Five glass panels lie side by side in a sloping roof. Each is 950 mm wide and 8 mm thick, and they repeat every 970 mm. Your part beds and seals their high edges on a steel beam.

The beam's top is flat from 8 to 72 mm behind its front face. The glass edge lies 18 mm behind that face. Clamps along the panels' sides set the glass's underside 8 mm above the beam. The outer side rails end 2465 mm to either side of the row's middle, and the seal should reach as far. The side seals begin 30 mm in from the glass edge.

Snow and weight put about 0.27 kN on each panel's high edge. The panels may sit up to 3 mm out of place along the slope. Sun, frost and rain. 900 a year.

The section never changes over nearly 5 m, so I extrude it in EPDM, which stands sun and frost, and cut it to 4930 mm.

It is an L. The bed reaches 30 mm under the glass, where the side seals begin. The bed itself is 6.2 mm high and carries a 3 mm lip near its inner edge. The lip's tip stands at 9.2 mm, so glass at 8 mm squeezes it by 1.2 mm. Squeezing a thin lip takes far less force than squeezing a solid bed.

Uphill of the glass stands a rib 5 mm thick and 16 mm high, level with the glass's upper face. It stays 5 mm clear of the edge: 3 mm for the panels' play and 2 mm for the rubber between. A fin 1 mm thick and 8.5 mm long bridges that gap, 15 mm above the beam, and the glass folds it down along its edge as it is laid in. A panel 3 mm low leaves a gap of 8 mm, which the fin still spans with 0.5 mm over. One 3 mm high leaves 2 mm, where the folded fin has room. A short lip on a 7 mm rib, 3.6 mm long, would stand 2.4 mm clear of the low panel, and the high one would leave its rubber no room. In all the section is 40 mm wide and starts just where the beam's flat top does. It is glued down.

CAD program (build123d, mm):

```python
"""Head gasket."""

from build123d import *

COLUMNS, RAIL_PITCH = 5, 970
RAIL_W = 80
RAIL_X = [(k - COLUMNS / 2) * RAIL_PITCH for k in range(COLUMNS + 1)]
GLASS_T = 3.3
INTERLAYER_T = 1.4
MODULE_T = 2 * GLASS_T + INTERLAYER_T
BED_T, GLASS_PLAY = 8, 3
LIP_H = 3
LIP_ROOT = 3
LIP_TIP = 1
LIP_SQUEEZE = 1.2
HEAD_BED, HEAD_RIB = 30, 10
RIB_T, FIN_T, FIN_Z = 5, 1, 15
FIN_L = HEAD_RIB - RIB_T + GLASS_PLAY + 0.5  # it still reaches a pane that lies low by its play


def polygon(plane, *corners):
    turning = sum(a[0] * b[1] - a[1] * b[0] for a, b in zip(corners, corners[1:] + corners[:1]))
    with BuildSketch(plane) as outline:
        Polygon(*(corners if turning > 0 else corners[::-1]), align=None)
    return outline.sketch


def side(x=0):
    """The plane at x that looks to +x; its axes are y and z."""
    return Plane.YZ.offset(x)


def lip(x, root, tip):
    """The corners of a gasket's lip, from +x to -x."""
    return [(x + LIP_ROOT / 2, root), (x + LIP_TIP / 2, tip), (x - LIP_TIP / 2, tip), (x - LIP_ROOT / 2, root)]


BED_TIP = BED_T + LIP_SQUEEZE
RIB_H = BED_T + MODULE_T
BED_ROOT = BED_TIP - LIP_H
RIB_SIDE = [(0, BED_ROOT), (0, FIN_Z - FIN_T / 2), (FIN_L, FIN_Z - FIN_T / 2),
            (FIN_L, FIN_Z + FIN_T / 2), (0, FIN_Z + FIN_T / 2), (0, RIB_H)]  # its fin folds down along the pane's edge
HEAD_GASKET = [(-HEAD_RIB, 0), (HEAD_BED, 0), (HEAD_BED, BED_ROOT), *lip(HEAD_BED - LIP_ROOT, BED_ROOT, BED_TIP),
               *[(x + RIB_T - HEAD_RIB, z) for x, z in RIB_SIDE], (-HEAD_RIB, RIB_H)]  # about the glass's high edge

with BuildPart() as gasket:
    extrude(polygon(side(), *HEAD_GASKET), RAIL_X[-1] + RAIL_W / 2, both=True)

result = gasket.part
```
